- Keeps a motor's leads off its spinning rotor, on their way from the windings to the circuit board behind.
- Datums: the motor's axis, and the front of the winding's end turns as level 0, positive to the rear.
- Rotor: 33.8 mm radius, from level 2 to 19.3, up to 3,180 rpm.
- Leads: three of 1.4 mm, side by side at 1.7 mm pitch, or two thinner ones. They come outwards over the end turns and turn rearwards at 36.7 mm radius.
- Housing: a recess up to 37.6 mm radius; a front plate at level −3.85.
- Rear plate: level 19.7 to 21.2, with a notch 14 mm wide whose floor lies at 34.3 mm radius.
- Can be varnished to the end turns, between radii of 27 and 29 mm.
- Heat: windings of class F, 155 °C. It must insulate.
- 3,000 a year.

A lead that touches the rotor is soon worn through, so the guide is a channel with its back to the rotor. Its inner face lies at 34.4 mm, 0.6 mm clear, and its 1 mm web leaves the leads their room in the recess. Two ribs rise 1.9 mm above the web and stand 5.6 mm apart inside; three leads take 4.8 mm.

At the front a shelf 7 mm long and 12 mm wide reaches inwards over the rotor's end and is varnished on to the windings. The corner where the leads bend is rounded, and the ribs run 3.5 mm further forward to hold them through the bend. The tail ends in the rear plate's notch, whose floor keeps it off the rotor.

PBT with 30 % glass insulates and stays stiff beside hot windings. Injection moulding suits the thin walls and 3,000 pieces. The mould parts at the web's inner face, and the shelf tapers by 0.5° to leave its deep side.

CAD program (FreeCAD, mm):

```python
"""Lead guide. A channel that walls the leads off from the rotor; its shelf is varnished on with the end turns.
Origin: the corner between shelf and web, z outward, x to the rear"""

import math

import FreeCAD as App
import Part
from FreeCAD import Vector

EDGE = 0.2
COAT_T = 0.15
END_TURN = 2
HOUSING_L = 26.5
GUIDE_W = 7.6
GUIDE_T = 1
GUIDE_RIB = 2.9
GUIDE_HORN = 3.5
SHELF_L, SHELF_W, SHELF_DRAFT = 7, 12, 0.5
SUPPORT_T = 1.5
Z_STATOR_SEAT = -9
Z_SUPPORT = -HOUSING_L - SUPPORT_T
Z_END_TURN = Z_STATOR_SEAT + COAT_T + END_TURN
GUIDE_L = Z_END_TURN - Z_SUPPORT


def shelf_profile(z, inset):
    x0, x1 = -GUIDE_T + inset, -inset
    y = SHELF_W / 2 - inset
    return Part.makePolygon([
        Vector(x0, -y, z),
        Vector(x1, -y, z),
        Vector(x1, y, z),
        Vector(x0, y, z),
        Vector(x0, -y, z),
    ])


corner = Part.makeBox(GUIDE_T, SHELF_W, GUIDE_T, Vector(-GUIDE_T, -SHELF_W / 2, 0))
outer_edge = [
    e for e in corner.Edges
    if e.CenterOfMass.distanceToPoint(Vector(-GUIDE_T, 0, GUIDE_T)) < 1e-6
]
corner = corner.makeFillet(GUIDE_T - EDGE, outer_edge)

web = Part.makeBox(GUIDE_L, GUIDE_W, GUIDE_T, Vector(0, -GUIDE_W / 2, 0))
ribs = [
    Part.makeBox(
        GUIDE_L + GUIDE_HORN, GUIDE_T, GUIDE_RIB,
        Vector(-GUIDE_HORN, side * (GUIDE_W - GUIDE_T) / 2 - GUIDE_T / 2, 0),
    )
    for side in (-1, 1)
]

inset = SHELF_L * math.tan(math.radians(SHELF_DRAFT))
shelf = Part.makeLoft([shelf_profile(0, 0), shelf_profile(-SHELF_L, inset)], True, True)

guide = corner.multiFuse([web] + ribs + [shelf]).removeSplitter()

result = guide
Part.show(result)
```
